A 0.69 kg camera quadcopter stands on two of these, one on each side, so 100,000 are needed a year. Taking the floor as z 0 and the craft's centre as x and y 0, each fixes to the belly at z 105, at y 53 and -53. There the belly has sockets 7.4 x 12.4 mm and 10.3 mm deep, from x 45.8 to 53.2, and a hole for a 2 mm tapping screw at x 41. The pair should give a footprint of at least 220 mm across and 150 mm along the craft, and leave the space under the belly free for a camera. A flat drop from 0.5 m puts 3.4 J into the four fixing points together. It lands on grass and hard floors, in dry weather.

One hoop joins both fixing points: two legs and a rail. A rail slides over grass where single posts would catch. The rails stand about 250 mm apart, and small feet at y ±84 take the wear.

The foot lies almost 80 mm outboard of the fixing, so bending grows up the leg. The section is a channel, open inward, that deepens from 9 to 19 mm while its wall grows from 1.4 to 2.2 mm. Two cross ribs in each leg tie its sides together.

Injection moulded polycarbonate suits this shape, pulled across the craft so that the channel needs no slide. One slide forms the pads, pegs and screw holes. The hollow pegs take the side loads. Each screw sits 25 mm inboard of its pad's outer edge and keeps the pad from tipping when the foot is pushed up.

The drop decides the material: polycarbonate that yields at 60 MPa or more. In ABS I'd expect a leg to yield at about 70 N, which is a fall of some 0.25 m, half of what is needed, and thicker legs would cost flight time. ABS yields at about 40 MPa and is nearly as stiff (2200 against 2350 MPa), so in polycarbonate the same shape stands a fall of 0.25 x (60/40)² x 2200/2350 = 0.53 m. That meets the drop, with little to spare, and makes the skids heavier by only a seventh, at 24 g each.

A leg now yields at 70 x 60/40 = 105 N. The foot meets the floor 54 mm outboard of the pad's edge, so the screw is then pulled with 105 x 54/25 = 227 N. A 2 x 8 mm screw has 4 mm of full thread in the shell's ABS, which at 20 MPa in shear holds π x 2 x 4 x 20 = 500 N.

The model, in CadQuery:

```python
"""Skid, of polycarbonate that yields at 60 MPa or more: ABS would stand only half the drop."""

import math
import cadquery as cq

RIB_DRAFT = 0.7
CLEAR_D = 2.2
PAD_Z, PAD_X, PAD_Y = 105, 46, 53
PAD_IN, PAD_OUT, PAD_HALF, PAD_THICK = 9.5, 20, 8.8, 2.5
PEG_X, PEG_Y, PEG_HEIGHT, SKID_SCREW_X = 7, 12, 10, 41
LEG = [(48.5, 110, 13, 19.5, 2.2), (53, 102.5, 13, 19, 2.2), (57.5, 95, 13, 18.5, 2.2), (66.5, 80, 12.5, 16.5, 2.1), (76.5, 61.5, 11.5, 13.5, 1.8),
       (85.5, 42, 11, 11, 1.4), (92, 25, 10, 9.5, 1.4), (95, 15.8, 9.5, 9, 1.4)]
RAIL_Z, RAIL_HEIGHT, RAIL_WIDTH, RAIL_BEND = 5.5, 7, 9.5, 7.6
SKID_BACK = [(120.5, 7), (115, 22.5), (102.5, 42), (86, 61.5), (68, 80.5), (53, 95.5), (PAD_X, PAD_Z - PAD_THICK)]  # x, z of the hoop's inner face
SKID_RIBS, FOOT_Y, FOOT_LENGTH = (33, 54), 84, 9
LEAD_IN = 0.3


def slope(degrees):
    return math.tan(math.radians(degrees))


def polar(r, degrees):
    return r * math.cos(math.radians(degrees)), r * math.sin(math.radians(degrees))


def slab(x0, x1, y0, y1, tip, root, draft=RIB_DRAFT, plane="XY"):
    """A drafted rib, wall or pocket: the rectangle holds at the height tip, and grows toward root."""
    grow = abs(root - tip) * slope(draft)
    return (
        cq.Workplane(plane)
        .workplane(offset=tip)
        .center((x0 + x1) / 2, (y0 + y1) / 2)
        .rect(abs(x1 - x0), abs(y1 - y0))
        .workplane(offset=root - tip)
        .rect(abs(x1 - x0) + 2 * grow, abs(y1 - y0) + 2 * grow)
        .loft(ruled=True)
    )


def height(profile, r):
    (r0, z0), (r1, z1) = next(pair for pair in zip(profile, profile[1:]) if pair[1][0] >= r)
    return z0 + (z1 - z0) * (r - r0) / (r1 - r0)


def skid_back(z):
    return height([(-20, SKID_BACK[0][0])] + [(z, x) for x, z in SKID_BACK] + [(134, PAD_X - 30)], z)


def skid_section(y, z, width, depth, inset, lean):
    """A D section across the hoop, whose way leans by so many degrees from the y axis; it reaches past the inner face."""
    across, half, deep = cq.Vector(0, *polar(1, lean + 90)), width / 2 - inset, depth - inset * (1.3 if z > 22 else 1)
    fall = (skid_back(z + 3) - skid_back(z - 3)) / 6
    spot = lambda s, x: cq.Vector(skid_back(z) + x + fall * across.z * s * half, y, z) + across * (s * half)
    poles = [spot(s, x) for s, x in ((-1.04, -2.5), (-1, 0.8 * deep), (-0.8, 1.12 * deep + 0.25), (0.8, 1.12 * deep + 0.25), (1, 0.8 * deep), (1.04, -2.5))]
    return cq.Wire.assembleEdges([cq.Edge.makeBezier(poles), cq.Edge.makeLine(poles[-1], poles[0])])


def skid_hoop(walls=0):
    """Two legs and the rail between them; with walls=1, the groove in them."""
    leans = [math.degrees(math.atan2(b[1] - a[1], b[0] - a[0])) for a, b in zip(LEG[:1] + LEG, LEG[1:] + LEG[-1:])]
    rows = [(*row[:4], walls * row[4], lean) for row, lean in zip(LEG, leans)]
    start = leans[-1]
    centre = LEG[-1][0] - polar(RAIL_BEND, start + 90)[0], RAIL_Z + RAIL_BEND
    for f in (0.25, 0.5, 0.75, 1):
        lean = start + (-180 - start) * f
        y, z = polar(RAIL_BEND, lean + 90)
        rows.append((centre[0] + y, centre[1] + z, LEG[-1][2] + (RAIL_HEIGHT - LEG[-1][2]) * f, LEG[-1][3] + (RAIL_WIDTH - LEG[-1][3]) * f, walls * LEG[-1][4], lean))
    sections = [skid_section(*row) for row in rows]
    leg = cq.Solid.makeLoft(sections)
    rail = cq.Solid.extrudeLinear(sections[-1], [], cq.Vector(0, -2 * centre[0], 0))
    above = cq.Workplane("XY", origin=(0, 0, PAD_Z - PAD_THICK + 0.5)).box(400, 400, 50, centered=(True, True, False))
    return (
        cq.Workplane(obj=leg)
        .union(cq.Workplane(obj=leg.mirror("XZ")))
        .union(cq.Workplane(obj=rail))
        .cut(above)
    )


def skid_inside():
    """All that lies inboard of the hoop's inner face."""
    return (
        cq.Workplane("XZ")
        .spline(SKID_BACK, tangents=[(0, 0.6), (-1, 1.05)], scale=False)
        .lineTo(PAD_X, 140)
        .lineTo(10, 140)
        .lineTo(10, -20)
        .lineTo(SKID_BACK[0][0], -20)
        .close()
        .extrude(130, both=True)
    )


def skid_outside():
    x = SKID_BACK[0][0]
    foot = (  # a foot under each end of the rail
        cq.Workplane("XZ")
        .polyline([(x - 1, 0), (x + 8.2, 0.12), (x + 8.6, 3.2), (x - 1, 3.4)])
        .close()
        .extrude(FOOT_LENGTH / 2, both=True)
    )
    return skid_hoop().union(foot.translate((0, FOOT_Y, 0))).union(foot.translate((0, -FOOT_Y, 0)))


def skid_pad():
    """The top of a leg, with the hollow peg that stands in the shell's socket."""
    fall = slope(RIB_DRAFT)
    low = PAD_Z - PAD_THICK - (PAD_X - SKID_SCREW_X) * fall
    under = (
        cq.Workplane("XZ")
        .polyline([(-20, low + 20 * fall), (0, low), (20, low + 20 * fall), (20, PAD_Z + 1), (-20, PAD_Z + 1)])
        .close()
        .extrude(20, both=True)
    )
    screw = cq.Workplane("XY", origin=(SKID_SCREW_X - PAD_X, 0, PAD_Z - 4)).circle(CLEAR_D / 2).extrude(5)
    return (
        cq.Workplane("XY", origin=(0, 0, PAD_Z))
        .moveTo(0, -PAD_HALF)
        .ellipseArc(PAD_OUT, PAD_HALF, -90, 90)
        .ellipseArc(PAD_IN, PAD_HALF, 90, 270)
        .wire()
        .extrude(-2 * PAD_THICK)
        .intersect(under)
        .union(slab(0, PEG_X, -PEG_Y / 2, PEG_Y / 2, PAD_Z + PEG_HEIGHT, PAD_Z - 0.5))
        .faces(">Z")
        .edges()
        .chamfer(2 * LEAD_IN)
        .cut(slab(1.7, PEG_X - 1.7, 1.7 - PEG_Y / 2, PEG_Y / 2 - 1.7, PAD_Z, PAD_Z + PEG_HEIGHT + 1))
        .cut(screw)
    )


def skid_hollow():
    """The groove along the hoop, between its cross ribs"""
    roof = cq.Plane(origin=(SKID_SCREW_X, 0, PAD_Z - PAD_THICK), xDir=(1, 0, -slope(RIB_DRAFT)), normal=(slope(RIB_DRAFT), 0, 1))
    hollow = skid_hoop(1).cut(cq.Workplane(roof).box(400, 400, 50, centered=(True, True, False)))
    for z in SKID_RIBS:
        hollow = hollow.cut(slab(-110, 110, z - 0.5, z + 0.5, skid_back(z) - 3, skid_back(z) + 16, plane="YZ"))
    return hollow.union(skid_inside())


pad = skid_pad()
skid = (
    skid_outside()
    .cut(skid_hollow())
    .union(pad.translate((PAD_X, PAD_Y, 0)))
    .union(pad.translate((PAD_X, -PAD_Y, 0)))
)

result = skid
```
